On a drone's folding propeller, this piece closes the hub from above and holds the upper ends of the two M5 screws on which the blades pivot. Those lie 31 mm either side of the rotor's axis; each blade pulls outward with 3.1 kN at full speed, half of which comes here, and nylon washers 20 mm across lie under the piece at both pivots. It rests on a hub post 34 × 14 mm, set across the line of the pivots, through which two M4 screws pass 12 mm either side of the axis; 1,800 a year, outdoors, in spray.

Each pivot screw brings 1.55 kN in the plane of the piece, so a flat plate is enough. I laser-cut it from 3 mm 6061-T6; every feature is a plain cut-out.

The ends are round and 22 mm wide, just over the 20 mm washers, so these are backed all round. Beside the 5.2 mm pivot hole 16.8 × 3 = 50 mm² remain, which gives 31 MPa. The screw's pressure on its hole is 1,550 / (5 × 3) = 103 MPa, well under the alloy's yield.

In the middle the plate widens to a 38 mm disc, which covers the post and leaves about 5 mm of metal outside the two 4.5 mm screw holes. Fillets of 8 mm lead from disc to arms, so that the pull flows round the waist without a sharp corner. The two blades pull against each other through the plate, and of that pull the M4 screws see only the difference.

The model, in CadQuery:

```python
"""Hub plate."""

import cadquery as cq

CLEAR = {2.5: 2.9, 3: 3.4, 4: 4.5, 5: 5.5}
HUB_SCREW_X = 12
BLADE_PIVOT = 31
HUB_D = 38
HUB_PLATE_T = 3


def hub_blank():
    hub = cq.Workplane("XY").circle(HUB_D / 2).extrude(HUB_PLATE_T)
    return (
        cq.Workplane("XY")
        .slot2D(2 * BLADE_PIVOT + 22, 22, 90)
        .extrude(HUB_PLATE_T)
        .union(hub)
        .edges("|Z")
        .filter(lambda e: 1 < abs(e.Center().y) < HUB_D / 2)
        .fillet(8)
    )


plate = (
    hub_blank()
    .faces(">Z")
    .workplane(origin=(0, 0, 0))
    .pushPoints([(-HUB_SCREW_X, 0), (HUB_SCREW_X, 0)])
    .hole(CLEAR[4])
    .faces(">Z")
    .workplane(origin=(0, 0, 0))
    .pushPoints([(0, -BLADE_PIVOT), (0, BLADE_PIVOT)])
    .hole(5.2)
)

result = plate
```
